A fitter in gloves has to feel and hear when a nut on a chemical fitting is tight. This part, fixed on the fitting behind the thread, gives the signal. Heights are from its flat seat, 40.5 mm across.

- It goes on over a 36.51 mm thread, by hand, and must not turn with the nut.
- The fitting has two opposite notches, 3.3 mm wide and 2.1 mm high, with floors 17.55 mm from the axis. Midway between them are two flats, 12 mm wide and 17.44 mm from the axis at their middle.
- The nut carries 18 teeth, about 2 mm wide at the tips, on a 39.2 mm inside diameter. The tips should meet the signal at 2.3 mm, stand at 2.05 mm when tight, and may go down to 1.25 mm later.
- Tightening should be easier than backing off.
- Dry, with chemical fumes, up to 120 °C.
- 10,000 a year.

The signal must not grow stiffer as the nut goes further on, so the teeth pass outside a thin ring and press two pips inward. The ring is 38.8 mm outside, which clears the teeth by 0.2 mm, and 1.8 mm thick. The pips reach 20 mm from the axis, so each is pressed in 0.4 mm. They stand 2.3 mm high, where the tips should first meet them.

Each pip sits over a flat. Taken as a simple beam 12 mm long and 1.1 mm thick, the span strains 6 × 1.1 × 0.4 / 12² = 1.8%, which PVDF should bear again and again; tests must confirm it. A tooth climbs a 45° flank and drops off a 60° one, so backing off is harder.

Two keys, 3 mm wide and 0.5 mm deep, snap into the notches. Their leading edges are chamfered 0.4 mm to ride over the thread. The ring is injection moulded, with the pips along the pull.

The part in OpenSCAD (millimetres):

```openscad
// Click gauge.

$fn = 192;

PLAY = 0.2;
THREAD_R = 36.51 / 2;
GAUGE_R = 38.8 / 2;
GAUGE_T = 1.8;
GAUGE_BORE_R = 36.6 / 2;
PIP_R = 20;
PIP_H = 0.5;
PIP_W = 2;
// the flank that the teeth climb in tightening, and the one that they drop off
PIP_RISE = 45;
PIP_FALL = 60;
KEY_W = 3;
KEY_DEPTH = 0.5;
KEY_LEAD = 0.4;

// Key on the +x side, with a lead chamfer at its lower inner edge
module key() {
    inner = THREAD_R - KEY_DEPTH;
    outer = THREAD_R + KEY_DEPTH;
    rotate([90, 0, 0])
        linear_extrude(height = KEY_W, center = true)
            polygon([
                [inner + KEY_LEAD, 0],
                [outer, 0],
                [outer, GAUGE_T],
                [inner, GAUGE_T],
                [inner, KEY_LEAD]
            ]);
}

// Pip on the +y side
module pip() {
    base = GAUGE_R - PLAY;
    rise = PIP_R - base;
    linear_extrude(height = GAUGE_T + PIP_H)
        polygon([
            [-PIP_W / 2, GAUGE_BORE_R],
            [PIP_W / 2, GAUGE_BORE_R],
            [PIP_W / 2, base],
            [PIP_W / 2 - rise / tan(PIP_FALL), PIP_R],
            [-PIP_W / 2 + rise / tan(PIP_RISE), PIP_R],
            [-PIP_W / 2, base]
        ]);
}

module gauge() {
    // Ring with two keys
    linear_extrude(height = GAUGE_T)
        difference() {
            circle(r = GAUGE_R);
            circle(r = GAUGE_BORE_R);
        }
    for (a = [0, 180]) rotate([0, 0, a]) key();

    // Two pips stand proud of its face and rim
    for (a = [0, 180]) rotate([0, 0, a]) pip();
}

gauge();
```
